We need the body of a servo, between a bottom cover (seam at 6.5) and a gear cover (seam at 26.5). Heights are from the servo's bottom, x from the output shaft toward the motor. Outline 40.7 × 20 mm, centred at x 10.25.
- Output bearing 6 × 10 × 2.5 mm, top at 23.1, 100 N.
- Motor 15.5 × 17 mm at x 20.25, underside 4.7, front bush 5 × 1.2 mm, two M1.6 screws 11 mm apart. Its 3.84 mm pinion ends at 25.4.
- Gear pins, 1.5 mm, tops at 37: 16 long at x 11.25, 10 long at x 20.70.
- First wheel round x 11.25: radius 7.68, underside 23.6, dropped in from above.
- Second gear round x 20.70: bore 7.4 mm from 25.5 to 29.6.
- Potentiometer 10 × 10 × 6.5 mm under the shaft, top at 19.2, with a 1.5 mm lug at its foot, 2 mm lug screw at x 7.4. Its 4 mm shaft and the key on it reach up through the bearing into the output shaft.
- Circuit board, top at 4.
- Four 2 mm screws on 35.7 × 15 mm.
- Lead at the shaft end, on the lower seam, in a rubber grommet with a 6 × 3 mm neck.

100,000 a year.

The gear centres decide how the servo runs, so one moulding holds the lower bearing, the motor's pilot and both pins. It is PBT-GF30, for stiffness, with 1.1 mm walls, 0.6° draft and a lip at each seam.

A 1.4 mm deck, top at 23.1, parts motor from gears. The motor's bush enters a 5.02 mm pilot, and ribs guide the can to it. The bearing presses into a 9.96 mm seat in a cup under the deck, tied to the walls by gussets.

The second gear's pin must stand above the motor pinion, so a tower carries it to 29.5. The tower is 7 mm wide at its foot and 4.6 mm higher up, to fit inside the gear's bore. Its front is hollowed to 0.25 mm from the first wheel's tips, so that wheel drops straight past. Below, it is open for the pinion.

Both pins press 2.5 mm deep into 1.485 mm holes. Four ribs seat the board.

The part in CadQuery (millimetres):

```python
"""Middle case."""

import math
import cadquery as cq

CASE_L = 40.7
CASE_W = 20
CASE_X = 10.25  # shaft to the middle of the case
CASE_R = 1
WALL = 1.1
DRAFT = 0.6
INSIDE_R = 0.28  # where a wall meets its floor
LOW_SEAM = 6.5
HIGH_SEAM = 26.5
LIP_H = 0.7
LIP_IN = 0.55  # outer face to the lip that locates each cover
LOW_SEAT = LOW_SEAM - LIP_H
HIGH_SEAT = HIGH_SEAM + LIP_H
HIGH_INSET = (HIGH_SEAM - LOW_SEAM) * math.tan(math.radians(DRAFT))
CASE_SCREWS = (35.7, 15)
CASE_SCREW_D = 2
LOW_BOSS_R = 2.1  # round the screws
SCREW_WAIST = (LOW_SEAT + HIGH_SEAT) / 2
PILOT_D = 1.7
GROMMET_NECK = (6, 3)
GROMMET_SQUEEZE = 0.3  # the shut case presses the neck on to the lead
LEAD_IN = 0.3
BOARD_T = 1
BOARD_Z = 3
BOARD_TOP = BOARD_Z + BOARD_T  # against the ends of four ribs of the middle case
BOARD_RIBS, BOARD_RIB_T = (16.2, 15), 1.3  # from the shaft's pair to the other, and clear across the case
MOTOR_D = 15.5
MOTOR_L = 17
MOTOR_GAP = 0.7  # air between the motor and the board
MOTOR_PILOT_D = 5.02
MOTOR_SCREWS = 11
MOTOR_SCREW_D = 1.6
MOTOR_Z = BOARD_TOP + MOTOR_GAP
POCKET_Z, POCKET_PLAY = 14, 0.1  # lower end of the ribs that guide the motor in, and their gap to the can
DECK_T = 1.4
DECK_UNDER = MOTOR_Z + MOTOR_L
DECK_TOP = DECK_UNDER + DECK_T
STAGES = ((0.3, 10, 50, 0.4, -0.4, 0.06), (0.3, 11, 52, 0.35, -0.35, 0.06), (0.4, 10, 37, 0.4, -0.27, 0.04), (0.5, 13, 32, 0.25, -0.25, 0.04))
CENTRES = [m * (small + large) / 2 for m, small, large, *_ in STAGES]
MIDDLE_X = CENTRES[3]
MOTOR_X = MIDDLE_X + CENTRES[0]
TOWER_X = MIDDLE_X + CENTRES[1]  # behind the motor's axis, so that the first wheel drops past the tower
PIN_HOLE_D = 1.485
PIN_TOP = 37
MIDDLE_PIN_L, TOWER_PIN_L = 16, 10
PIN_BOSS_D = 3.2
BORE_CHAMFER = 0.15
THRUST_GAP = 0.1  # at each end of the first and the third gear
WHEEL_GAP = 0.7  # between wheels that overlap; end play and rock take up to 0.5
FIRST_T = 1.2
SECOND_T = 1.2
THIRD_T = 2.5
THIRD_L = 7.6
BELL_WEB = 2.2
FIRST_Z = DECK_TOP + 0.5
SECOND_Z = FIRST_Z + FIRST_T + WHEEL_GAP
THIRD_Z = SECOND_Z + SECOND_T + WHEEL_GAP
GEARS_TOP = THIRD_Z + THIRD_L
OUTPUT_TOP = GEARS_TOP - THIRD_T - WHEEL_GAP
SECOND_PINION_Z = OUTPUT_TOP - BELL_WEB
TOWER_D, TOWER_STEP, TOWER_TOP_D = 7, 26.8, 4.6
TOWER_DRAFT = 3
TOWER_GAP = 0.25  # to the first wheel's tips
PINION_ROOM_D, PINION_ROOM_TOP = 4.7, 25.8
BEARING_D = 10
BEARING_W = 2.5
SEAT_D = BEARING_D - 0.04  # the bearing's outer ring is pressed in from the deck's top, before the gears go in
BEARING_RELIEF_D, BEARING_RELIEF = 8.4, 0.3
LOWER_BEARING_Z = DECK_TOP - BEARING_W
CUP_D, CUP_FOOT = 12.8, LOWER_BEARING_Z - BEARING_RELIEF - WALL  # holds the lower bearing, under the deck
KEY_ROOM_D = 4.2
POT_W, POT_H = 10, 6.5
POT_Z = CUP_FOOT - POT_H
POT_LUG_X, POT_LUG_T = 7.4, 1.5
CASE_SCREW_SPOTS = [(CASE_X + i * CASE_SCREWS[0] / 2, j * CASE_SCREWS[1] / 2) for i in (-1, 1) for j in (-1, 1)]
LEAD_END = CASE_X - CASE_L / 2


def up(z, x=0):
    return cq.Workplane("XY", origin=(x, 0, z))


def down(z, x=0):
    return cq.Workplane(cq.Plane(origin=(x, 0, z), xDir=(1, 0, 0), normal=(0, 0, -1)))


def turned(points):
    """A round piece from its half section (r, z), revolved about z."""
    return cq.Workplane("XZ").polyline(points).close().revolve(360, (0, 0, 0), (0, 1, 0))


def tip_radius(module, teeth, shift, _backlash):
    return module * (teeth / 2 + 1 + shift)


def wheel_of(stage):
    module, _, teeth, _, shift, backlash = STAGES[stage]
    return module, teeth, shift, backlash


def case_outline(inset):
    return (
        cq.Sketch()
        .rect(CASE_L - 2 * inset, CASE_W - 2 * inset)
        .vertices()
        .fillet(max(CASE_R - inset, 0.4))
        .reset()
    )


def room_outline(inset, reach, corner=0.5):
    """A rectangle whose corners keep clear of the four case screws by reach."""
    length, width = CASE_L - 2 * (inset + WALL), CASE_W - 2 * (inset + WALL)
    x, y = length / 2 - 0.1, width / 2 - 0.1
    return (
        cq.Sketch()
        .rect(length, width)
        .rarray(CASE_SCREWS[0] + 2 * reach, CASE_SCREWS[1] + 2 * reach, 2, 2)
        .rect(4 * reach, 4 * reach, mode="s")
        .reset()
        .vertices(cq.selectors.BoxSelector((-x, -y, -1), (x, y, 1)))
        .fillet(reach)
        .reset()
        .vertices("<X or >X or <Y or >Y")
        .fillet(corner)
        .reset()
    )


def grommet_notch(squeeze=GROMMET_SQUEEZE):
    """The hexagonal window for the grommet's neck, half in each part of the case."""
    w, h = GROMMET_NECK[0] / 2, (GROMMET_NECK[1] - squeeze) / 2
    lean = h * math.tan(math.radians(5))
    return (
        cq.Workplane("YZ", origin=(LEAD_END, 0, LOW_SEAM))
        .polyline([(w, 0), (w - lean, h), (lean - w, h), (-w, 0), (lean - w, -h), (w - lean, -h)])
        .close()
        .extrude(2 * WALL, both=True)
    )


def pinion_room():
    """The pilot for the motor's front bush, and above it the room for the pinion, which is open toward the first wheel."""
    pilot, foot = MOTOR_PILOT_D / 2, PINION_ROOM_D / 2
    top = foot - (PINION_ROOM_TOP - DECK_TOP) * math.tan(math.radians(TOWER_DRAFT))
    room = turned([(0, DECK_UNDER), (pilot + LEAD_IN, DECK_UNDER), (pilot, DECK_UNDER + LEAD_IN), (pilot, DECK_TOP), (foot, DECK_TOP),
                   (top, PINION_ROOM_TOP), (0, PINION_ROOM_TOP)])
    return room.translate((MOTOR_X, 0, 0))


def tower():
    """Stands over the motor's pinion and carries the second gear's pin; its front is hollowed to let the first wheel past."""
    top, clear = SECOND_PINION_Z - THRUST_GAP, tip_radius(*wheel_of(0)) + TOWER_GAP
    height = top - DECK_TOP
    wheel_room = cq.Solid.makeCone(clear, clear + height * math.tan(math.radians(DRAFT)), height, cq.Vector(MIDDLE_X, 0, DECK_TOP))
    return (
        up(DECK_TOP, TOWER_X)
        .circle(TOWER_D / 2)
        .extrude(TOWER_STEP - DECK_TOP, taper=TOWER_DRAFT)
        .union(up(TOWER_STEP, TOWER_X).circle(TOWER_TOP_D / 2).extrude(top - TOWER_STEP, taper=TOWER_DRAFT))
        .cut(cq.Workplane(obj=wheel_room))
    )


def blind_seat(d, mouth, floor, lead_in=LEAD_IN):
    """A blind round seat on the z axis, with a lead-in at its mouth."""
    inward = math.copysign(lead_in, floor - mouth)
    return turned([(0, mouth), (d / 2 + lead_in, mouth), (d / 2, mouth + inward), (d / 2, floor), (0, floor)])


rib, pocket_r, reach = 1, MOTOR_D / 2 + POCKET_PLAY, CASE_W / 2 - WALL / 2
pad_top, pin_foot = FIRST_Z - THRUST_GAP, PIN_TOP - MIDDLE_PIN_L

low_room = (
    up(LOW_SEAT, CASE_X)
    .placeSketch(room_outline(0, LOW_BOSS_R))
    .extrude(DECK_UNDER - LOW_SEAT, taper=DRAFT)
    .faces(">Z").edges().fillet(INSIDE_R)
)
high_room = (
    down(HIGH_SEAT, CASE_X)
    .placeSketch(room_outline(HIGH_INSET, LOW_BOSS_R))
    .extrude(HIGH_SEAT - DECK_TOP, taper=DRAFT)
    .faces("<Z").edges().fillet(INSIDE_R)
)
case = (
    up(LOW_SEAM, CASE_X)
    .placeSketch(case_outline(0))
    .extrude(HIGH_SEAM - LOW_SEAM, taper=DRAFT)
    .union(down(LOW_SEAM, CASE_X).placeSketch(case_outline(LIP_IN)).extrude(LIP_H))
    .union(up(HIGH_SEAM, CASE_X).placeSketch(case_outline(HIGH_INSET + LIP_IN)).extrude(LIP_H))
    .cut(low_room)
    .cut(high_room)
)

# Motor pocket: a partition and three ribs, which guide the can to its pilot
case = case.union(
    down(DECK_UNDER, MOTOR_X - pocket_r - WALL / 2)
    .rect(WALL, 2 * reach)
    .extrude(DECK_UNDER - POCKET_Z, taper=DRAFT)
).union(
    down(DECK_UNDER, MOTOR_X)
    .polarArray(pocket_r + 1.7 / 2, -90, 180, 3)
    .rect(1.7, WALL)
    .extrude(DECK_UNDER - POCKET_Z, taper=DRAFT)
)
pin_boss = cq.Sketch().rect(2.4, PIN_BOSS_D + 0.4).vertices().fillet(0.4).reset()
case = case.union(
    down(DECK_UNDER, MOTOR_X - pocket_r - WALL / 2 - 2.4 / 2)
    .placeSketch(pin_boss)
    .extrude(DECK_UNDER - pin_foot + WALL, taper=DRAFT)
)

# Four ribs whose ends seat the board, clear of the bottom cover's wall
rib_w = reach - BOARD_RIBS[1] / 2
case = case.union(
    down(DECK_UNDER, BOARD_RIBS[0] / 2)
    .rarray(BOARD_RIBS[0], BOARD_RIBS[1] + rib_w, 2, 2)
    .rect(BOARD_RIB_T, rib_w)
    .extrude(DECK_UNDER - BOARD_TOP, taper=DRAFT)
)
cover_wall = (
    down(LOW_SEAT, CASE_X)
    .placeSketch(case_outline(0))
    .extrude(LOW_SEAT - BOARD_TOP)
    .cut(down(LOW_SEAT, CASE_X).placeSketch(case_outline(WALL + 0.2)).extrude(LOW_SEAT - BOARD_TOP))
)
case = case.cut(cover_wall)

# Cup of the lower bearing, tied to three walls
gusset_l = reach - BEARING_D / 2
case = case.union(
    down(DECK_UNDER).circle(CUP_D / 2).extrude(DECK_UNDER - CUP_FOOT, taper=DRAFT)
).union(
    down(DECK_UNDER)
    .polarArray(BEARING_D / 2 + gusset_l / 2, 90, 180, 3)
    .rect(gusset_l, rib)
    .extrude(DECK_UNDER - CUP_FOOT - 0.3, taper=DRAFT)
)

# Potentiometer: two ribs beside it, and the boss for its lug
case = case.union(
    down(DECK_UNDER)
    .rarray(1, POT_W + WALL + 0.05, 1, 2)
    .rect(3.6, WALL)
    .extrude(DECK_UNDER - CUP_FOOT + 2, taper=DRAFT)
).union(
    down(DECK_UNDER, POT_LUG_X)
    .circle(CASE_SCREW_D + 0.1)
    .extrude(DECK_UNDER - POT_Z - POT_LUG_T, taper=DRAFT)
)

# On the deck: the first gear's thrust pad, and the tower
case = (
    case.union(up(DECK_TOP, MIDDLE_X).circle(PIN_BOSS_D / 2 + 0.2).extrude(pad_top - DECK_TOP))
    .union(tower())
    .cut(pinion_room())
    .cut(blind_seat(SEAT_D, DECK_TOP, LOWER_BEARING_Z))
    .cut(up(LOWER_BEARING_Z - BEARING_RELIEF).circle(BEARING_RELIEF_D / 2).extrude(BEARING_RELIEF))
    .cut(blind_seat(KEY_ROOM_D, CUP_FOOT, LOWER_BEARING_Z))
)
for x, mouth, length in ((MIDDLE_X, pad_top, MIDDLE_PIN_L), (TOWER_X, SECOND_PINION_Z - THRUST_GAP, TOWER_PIN_L)):
    case = case.cut(blind_seat(PIN_HOLE_D, mouth, PIN_TOP - length, BORE_CHAMFER).translate((x, 0, 0)))
case = case.cut(
    up(DECK_UNDER, MOTOR_X)
    .pushPoints([(0, MOTOR_SCREWS / 2), (0, -MOTOR_SCREWS / 2)])
    .circle(MOTOR_SCREW_D / 2 + 0.1)
    .extrude(DECK_T)
).cut(up(POT_Z, POT_LUG_X).circle(PILOT_D / 2).extrude(DECK_UNDER - POT_Z))

waist = CASE_SCREW_D / 2 + 0.1
mouth = waist + (HIGH_SEAT - SCREW_WAIST) * math.tan(math.radians(DRAFT))
screw_hole = turned([(0, LOW_SEAT), (mouth, LOW_SEAT), (waist, SCREW_WAIST), (mouth, HIGH_SEAT), (0, HIGH_SEAT)])  # cored from both ends
for x, y in CASE_SCREW_SPOTS:
    case = case.cut(screw_hole.translate((x, y, 0)))

case = case.cut(grommet_notch()).cut(
    up(LOW_SEAM - 2 * LIP_H, LEAD_END).box(4 * WALL, GROMMET_NECK[0], 2 * LIP_H, centered=(True, True, False))
)

result = case
```
